- The beam of a walking robot's bridge: it slides over a saddle and has an air leg at each end.
- Datum: near leg's axis at lead screw height; y along the beam, z up. The far leg is at y 305.
- Inside: a size 12 rail 195 long from y 29, M4 threads every 25 from y 44, mounting face at x −13. The saddle needs the space from there to x 14.7 and up to z 13.5.
- End pieces fill the inside up to y 28 and from y 225.4. A leg plate lies on top at z 17.
- Lock rollers pass outside at x −17.7.
- A home switch with an M5 × 0.5 thread stands in the roof at x −5, y 213, and looks down at the rail's block.
- A fixed stop nose reaches up to z −5. Between y 146 and 173 the beam must let it in by 3.5.
- Each leg pulls down with 141 N. The saddle's support can be 232 from the far leg.
- Weight counts, because one person lifts the robot.
- Make two a year.

With rail, screw and saddle inside, the beam becomes a channel open below. I mill it from 6061 bar: 35 mm wide, 24 high and 226 long. Its 252 mm² section weighs about 150 g. A drawn profile would need its own die for two pieces.

The walls differ. The rail's wall is 4.5 mm, which lets screw heads sink 2.3 mm from outside, where a key reaches them and the rollers pass. The roof is 3 mm and the other wall 2.5 mm.

The far leg bends the beam with 141 × 232 = 32.7 N m. At a rail screw that gives about 46 MPa, without counting the steel rail.

Two pressed pins give the rail a straight edge to lie against. The notch is 3.5 mm deep but only 2.3 mm high, with ramps that push the beam back out. One round hole and one slot locate the leg plate.

CAD program (CadQuery, mm):

```python
"""Bridge beam."""

import cadquery as cq

LEAD_IN = 0.3
PRESS = 0.025
SLIP = 0.025
SLOT_PLAY, SLOT_RUN = 0.06, 2  # of two dowels the second stands in a slot, so much wider and longer than it is thick

M3, M5_FINE = 3, 5
CLEAR_M4 = 4.5

CROSS_STROKE = 152
FORCER_TOP = 78
BEAM_HALF = 17.5
STOP_NOSE_H = 28
SCREW_Z = 111
BEAM_Y, BEAM_Z, CHANNEL_X, CHANNEL_TOP = (14, 240), (-7, 17), (-13, 15), 14
RAIL_WALL = BEAM_HALF + CHANNEL_X[0]
ROOF_T = BEAM_Z[1] - CHANNEL_TOP
RAIL12 = dict(width=12, pitch=25, end=15, block=(45.4, 27, 13))  # size 12 profile rail
ROOM_Y = (28, 28 + CROSS_STROKE + RAIL12["block"][0])  # between the end block and the motor housing
RAIL_Y = ROOM_Y[0] + 1
RAIL_HOLES = 8
WALL_SEAT = (8, 2.3)
RAIL_SCREWS = [RAIL_Y + RAIL12["end"] + RAIL12["pitch"] * k for k in range(RAIL_HOLES)]
SMALL_DOWEL = (3, 6)
DATUM_PINS = [(y, (RAIL12["width"] + SMALL_DOWEL[0]) / 2) for y in (56, 206)]  # the rail lies against them, in line with the lead screw
ROOF_SCREW_X, NEAR_SCREW_Y, FAR_SCREW_X, FAR_SCREW_Y = (-7.5, 11), 17.5, (-2, 11), 235.5
PLATE_DOWEL_Y, PLATE_SCREW_Y, BEAM_SWITCH = 32, 42, (-5, 213)  # at home the switch looks at the rail block's steel body, clear of its plastic end cap
NEAR_SIDE_SCREWS, FAR_SIDE_SCREWS = [(24.5, 7)], [(229.5, 7), (234.5, -2)]
STEER_NOTCH_Y, STEER_NOTCH_DEPTH, STEER_NOTCH_RAMP, STEER_NOTCH_FILLET = (146, 173), 3.5, 8, 5
STEER_NOTCH_TOP = FORCER_TOP + STOP_NOSE_H + 0.3 - SCREW_Z
STEER_NOTCH = [(-BEAM_HALF, STEER_NOTCH_Y[0] - STEER_NOTCH_RAMP), *[(STEER_NOTCH_DEPTH - BEAM_HALF, y) for y in STEER_NOTCH_Y], (-BEAM_HALF, STEER_NOTCH_Y[1] + STEER_NOTCH_RAMP)]


def bar(x, y, z):
    """A box; each way is (from, to)."""
    return cq.Workplane(origin=(x[0], y[0], z[0])).box(x[1] - x[0], y[1] - y[0], z[1] - z[0], centered=False)


beam = bar((-BEAM_HALF, BEAM_HALF), BEAM_Y, BEAM_Z)
beam = beam.cut(bar(CHANNEL_X, BEAM_Y, (BEAM_Z[0], CHANNEL_TOP)))

notch = cq.Sketch().polygon(STEER_NOTCH + STEER_NOTCH[:1]).vertices(">X").fillet(STEER_NOTCH_FILLET)
beam = beam.cut(cq.Workplane(origin=(0, 0, BEAM_Z[0])).placeSketch(notch).extrude(STEER_NOTCH_TOP - BEAM_Z[0]))

# Roof, from above
dowel = SMALL_DOWEL[0] + SLIP
beam = (
    beam.copyWorkplane(cq.Workplane("XY", origin=(0, 0, BEAM_Z[1])))
    # Plate slot
    .pushPoints([(ROOF_SCREW_X[0], PLATE_DOWEL_Y)])
    .slot2D(SMALL_DOWEL[0] + SLOT_RUN, SMALL_DOWEL[0] + SLOT_PLAY)
    .cutBlind(-ROOF_T)
    # End screws
    .pushPoints([(x, y) for y, row in ((NEAR_SCREW_Y, ROOF_SCREW_X), (FAR_SCREW_Y, FAR_SCREW_X)) for x in row])
    .hole(CLEAR_M4, ROOF_T)
    # Plate dowel
    .pushPoints([(ROOF_SCREW_X[1], PLATE_DOWEL_Y)])
    .cskHole(dowel, dowel + 2 * LEAD_IN, 90, ROOF_T)
    # Plate screws
    .pushPoints([(x, PLATE_SCREW_Y) for x in ROOF_SCREW_X])
    .hole(M3, ROOF_T)
    # Home switch
    .pushPoints([BEAM_SWITCH])
    .hole(M5_FINE, ROOF_T)
)

# Rail wall, from -X
pin = SMALL_DOWEL[0] - PRESS
beam = (
    beam.copyWorkplane(cq.Workplane("ZY", origin=(-BEAM_HALF, 0, 0)))
    # Rail and side screws
    .pushPoints([(0, y) for y in RAIL_SCREWS] + [(z, y) for y, z in NEAR_SIDE_SCREWS + FAR_SIDE_SCREWS])
    .cboreHole(CLEAR_M4, *WALL_SEAT, RAIL_WALL)
    # Datum pins
    .pushPoints([(z, y) for y, z in DATUM_PINS])
    .cskHole(pin, pin + 2 * LEAD_IN, 90, RAIL_WALL)
)

result = beam
```
